Cables climb through the middle of a robot's waist, past a fixed steel sleeve. They turn with the upper half, ±155°, and must never rub on that sleeve.

Heights are measured downward from the floor of a pocket in the turning half.
- Pocket: 50.2 × 64.2 mm, 3 mm deep, with a clamp plate above it. The 50.2 mm runs front to back. A 52 mm hole goes down through the middle of its floor.
- Fixed sleeve: bore 44 mm, from 1 to 137 mm down.
- Cable bundle: 17 mm thick. It leaves sideways below the sleeve, 25° to the right of straight ahead.
- A flat steel arm that leads the cables round is carried at 184 mm down. It has three 3.4 mm holes on a 36 mm circle, at 60°, 180° and 300° from the cables' exit.
- Dry inside; 500 a year.

The cables need a lining that turns with them, and the arm below needs to be driven round. A tube hung from the pocket does both.

It is 42 mm outside, which leaves 1 mm all round in the sleeve, and 30 mm inside for the 17 mm bundle. Acetal is smooth against the cables and does no harm if it brushes the steel. The 6 mm wall is what the arm's M3 threads need: they run 13 mm up into the end face.

At the top a 64 mm flange, 3 mm thick, has two flats 50 mm apart. They fit the pocket and carry the turning effort, and the clamp plate keeps the flange down. The exit is a slot 20 mm wide and 44 mm high, open at the lower end, so it starts 3 mm below the sleeve. The body is turned from rod; flats and slot are milled, and the threads are drilled and tapped.

The model, in CadQuery:

```python
"""J1 cable tube. It turns with the turret, so that the wires pass the fixed steel sleeve without rubbing, and carries the coil arm"""

import math
import cadquery as cq

DRILL_POINT = 140
LEAD_IN = 0.5
THICK_SHEET = 4.76
CABLE_TUBE_D, CABLE_TUBE_BORE, CABLE_TUBE_LONG = 42, 30, 184  # it hangs from the turret through the sleeve
CABLE_TUBE_FLANGE = (64, 50, 3)
EXIT_WIDE, EXIT_HIGH, EXIT_ANGLE = 20, 44, -25  # the slot by which the wires leave the tube

# Coil arm screws: M3 x 16, tapped into the lower end of the tube
SCREW_D, SCREW_LENGTH, SCREW_PITCH = 3, 16, 0.5
TAP_DRILL = 2.5
THREAD_DEPTH = math.ceil(SCREW_LENGTH - THICK_SHEET + 1.5 * SCREW_PITCH + 0.2)
DRILL_DEPTH = THREAD_DEPTH + math.ceil(2 * SCREW_PITCH)

# The round body, with its square outer corners chamfered
shank = (
    cq.Workplane("XY")
    .circle(CABLE_TUBE_D / 2)
    .extrude(-CABLE_TUBE_LONG)
    .faces("<Z")
    .edges()
    .chamfer(LEAD_IN)
)
tube = (
    cq.Workplane("XY")
    .circle(CABLE_TUBE_FLANGE[0] / 2)
    .extrude(CABLE_TUBE_FLANGE[2])
    .edges("%CIRCLE")
    .chamfer(LEAD_IN)
    .union(shank)
    .faces(">Z")
    .workplane(origin=(0, 0, 0))
    .hole(CABLE_TUBE_BORE)
    .edges("%CIRCLE")
    .edges(cq.selectors.RadiusNthSelector(0))
    .chamfer(LEAD_IN)
)

# Milled flats on the flange
flat_x = CABLE_TUBE_FLANGE[1] / 2 + 12
flats = (
    cq.Workplane("XY", origin=(0, 0, -1))
    .pushPoints([(flat_x, 0), (-flat_x, 0)])
    .rect(24, CABLE_TUBE_FLANGE[0])
    .extrude(CABLE_TUBE_FLANGE[2] + 1)
)

# Exit slot, open at the lower end
cable_exit = (
    cq.Workplane("XY", origin=(0, 0, -CABLE_TUBE_LONG))
    .center(CABLE_TUBE_BORE / 2, 0)
    .rect(26, EXIT_WIDE)
    .extrude(EXIT_HIGH)
    .rotate((0, 0, 0), (0, 0, 1), EXIT_ANGLE)
)

# Tapped holes with their drilled ends
r, core = SCREW_D / 2, TAP_DRILL / 2
point = DRILL_DEPTH + core / math.tan(math.radians(DRILL_POINT / 2))
tapped_hole = (
    cq.Workplane("XZ", origin=(0, 0, -CABLE_TUBE_LONG))
    .polyline([(0, 0), (r, 0), (r, THREAD_DEPTH), (core, THREAD_DEPTH), (core, DRILL_DEPTH), (0, point)])
    .close()
    .revolve(360, (0, 0), (0, 1))
    .val()
)
screw_holes = (
    cq.Workplane("XY")
    .polarArray((CABLE_TUBE_D + CABLE_TUBE_BORE) / 4, EXIT_ANGLE + 180, 360, 3)
    .eachpoint(lambda loc: tapped_hole.moved(loc))
)

result = tube.cut(flats).cut(cable_exit).cut(screw_holes)
```
